Behind a 230 V, 32 A charging socket, this piece traps five contacts, at worst against the full 100 N that pushes a plug home, and keeps a 12 mm finger off the live ones. From the socket's axis and the body's back face, it seats on four stems 14.5 mm back, on 38 x 28 mm, for 3.5 mm screws; terminals 11 mm across lie at the centre (earth) and 16 mm to each side (live), with M4 screws 8.5 mm back that stand out 1 mm, the live ones facing outward and the earth's 25° off straight down, toward L1, and 6.5 mm pilot terminals lie 8 mm aside and 11.2 mm up, with 3.2 mm tails, inside walls of the body, 9.7 mm across, that reach 7.5 mm back. Pilots need 5.5 mm clearance and 8 mm creepage from mains; an 8 mm hose passes 23.5 mm below the axis and a lock 22.2 mm above it; 3,000 a year, -25 to +40 °C.

One plate holds all five contacts, so four screws close the socket, at 25 N each if the whole push reaches them. It measures 55 x 37 x 2.5 mm, and its lower edge clears the hose by 1 mm.

It touches live terminals, so I mould it in V0 glass-filled nylon. The two live terminals stand in shrouds 14.3 mm high, which end 0.2 mm short of the body and overlap its walls round the pilots by 7.3 mm. In front of the plate, a path from mains to pilot must go round both. Behind it, the shortest runs 2.6 mm out through a live funnel and 7.3 mm across to a pilot's tail: 9.9 mm, enough for clearance and creepage. Earth and pilots need only rings 6.5 mm high, and the pilots' stop 0.5 mm short of those walls.

Slots in the earth ring and live shrouds take the terminal screws, which keeps the contacts from turning. Beside each live screw two cheeks, about 5.4 mm apart, reach 4 mm beyond its face, so a 12 mm finger can't get to it. Funnels in the plate lead the thick wires into their bores.

CAD program (build123d, mm):

```python
"""Contact retainer. x = y = 0 is the socket's axis, y is up and z points toward the plug; the body's back face lies at z = -32.5 (BACK_Z), and the plate seats at z = -47. The live terminals are shrouded up to the socket's back; earth and pilots sit in low rings, and the body's barriers come down to the pilots' rings."""

from math import atan2, copysign, cos, degrees, radians, sin, tan
from build123d import *

DRAFT = 0.6
CLEAR = {3: 3.4, 3.5: 3.9, 4: 4.5, 5: 5.5, 6: 6.6, 12: 14}  # clearance holes by thread
WELL_DEPTH = 35.5
POWER_PIN_D = 6
PILOT_PIN_D = 3
POLES = {"PE": (0, 0), "L1": (-16, 0), "N": (16, 0), "L2": (-8, -13.9), "L3": (8, -13.9), "CP": (8, 11.2), "PP": (-8, 11.2)}  # PP lies on the side of L1
LIP = {"PE": 2.5, "L1": 6.5, "N": 6.5, "CP": 12, "PP": 12}  # before each sleeve: earth makes first, the pilot last
GRUB_ANGLE = {"PE": 245, "L1": 180, "N": 0}
SOCKET_WALL, RIM_Z = 3, 6
FLOOR_Z = RIM_Z - WELL_DEPTH
BACK_Z = FLOOR_Z - SOCKET_WALL
RETAINER, RETAINER_Z, RETAINER_T, RETAINER_SCREW_PITCH = (55, 37), -47, 2.5, (38, 28)
SOCKET_BLEND = 0.6
LOW_SHROUD_H = 6.5
CHEEK_T, CHEEK_PITCH, CHEEK_REACH = 1.3, 6.7, 10.5  # beside each live terminal screw, to keep a finger off it
TERMINAL_D = {6: 11, 3: 6.5}
SHROUD_D = {6: 14.4, 3: 9.5}
GRUB_Z = -41
CONTACT_PLAY = 0.2
UP = (Align.CENTER, Align.CENTER, Align.MIN)
DOWN = (Align.CENTER, Align.CENTER, Align.MAX)


def corners(pitch, at=(0, 0)):
    return [(at[0] + i * pitch[0] / 2, at[1] + k * pitch[1] / 2) for k in (-1, 1) for i in (-1, 1)]


def pair(pitch, y=0):
    return [(-pitch / 2, y), (pitch / 2, y)]


def polar(r, angle):
    return r * cos(radians(angle)), r * sin(radians(angle))


def lean(length, draft=DRAFT):
    """How far a drafted wall of that length leans."""
    return abs(length) * tan(radians(draft))


def pegs(points, d, root, tip):
    """Drafted round pegs, for bosses and cored holes: d across at z = tip, wider at z = root."""
    with BuildPart() as solid:
        with Locations(*[Location((x, y, root), (0 if tip > root else 180, 0, 0)) for x, y in points]):
            Cone(d / 2 + lean(tip - root), d / 2, abs(tip - root), align=UP)
    return solid.part


def rib(start, end, t, root, tip, draft=DRAFT):
    """A drafted rib between two points: t thick at z = tip, thicker at z = root."""
    line = Vector(*end) - Vector(*start)
    with BuildPart() as solid:
        with BuildSketch(Location(Vector(*start, root) + line / 2, (0, 0, degrees(atan2(line.Y, line.X))))):
            Rectangle(line.length, t + 2 * lean(tip - root, draft))
        extrude(amount=tip - root, taper=draft)
    return solid.part


def inside_corners(shape):
    """Its sharp hollow edges."""
    sides = {}
    for face in shape.faces():
        for edge in face.edges():
            sides.setdefault(edge, []).append((face.normal_at(edge @ 0.5), edge % 0.5))
    return ShapeList(edge for edge, ((first, along), *others) in sides.items() if others and first.cross(others[0][0]).dot(along) < -0.2)


def discs(points, d):
    """Round holes, to be taken from a sketch."""
    with BuildSketch() as holes:
        with Locations(*points):
            Circle(d / 2)
    return holes.sketch


def pin_of(name):
    return POWER_PIN_D if name in ("PE", "N", "L1", "L2", "L3") else PILOT_PIN_D


tops = {name: BACK_Z - CONTACT_PLAY if name in ("L1", "N") else RETAINER_Z + LOW_SHROUD_H for name in LIP}
with BuildPart() as retainer:
    with BuildSketch(Plane.XY.offset(RETAINER_Z)):
        RectangleRounded(*RETAINER, 5)
        add(discs(corners(RETAINER_SCREW_PITCH), CLEAR[3.5]), mode=Mode.SUBTRACT)
    extrude(amount=-RETAINER_T)
    add([pegs([POLES[name]], SHROUD_D[pin_of(name)], RETAINER_Z, top) for name, top in tops.items()])
    fillet(inside_corners(retainer), SOCKET_BLEND)
    for name in ("L1", "N"):
        x, y = POLES[name]
        add([rib((x, y + aside), (x + copysign(CHEEK_REACH, x), y + aside), CHEEK_T, RETAINER_Z, tops[name]) for aside, _ in pair(CHEEK_PITCH)])
    for name, top in tops.items():
        add(pegs([POLES[name]], TERMINAL_D[pin_of(name)] + 0.3, top, RETAINER_Z), mode=Mode.SUBTRACT)
        with Locations((*POLES[name], RETAINER_Z)):  # a funnel for the wire
            Cone(TERMINAL_D[pin_of(name)] / 2 - 0.6, TERMINAL_D[pin_of(name)] / 2 - 1.4, RETAINER_T, align=DOWN, mode=Mode.SUBTRACT)
    for name, angle in GRUB_ANGLE.items():  # a slot for each terminal screw, which keeps its contact from turning
        with BuildSketch(Plane((*POLES[name], 0), x_dir=polar(1, angle + 90), z_dir=polar(1, angle))):
            Polygon((-2.1, GRUB_Z - 3), (2.1, GRUB_Z - 3), (2.5, BACK_Z), (-2.5, BACK_Z), align=None)
        extrude(amount=SHROUD_D[POWER_PIN_D] / 2 + 0.5, mode=Mode.SUBTRACT)

result = retainer.part
```
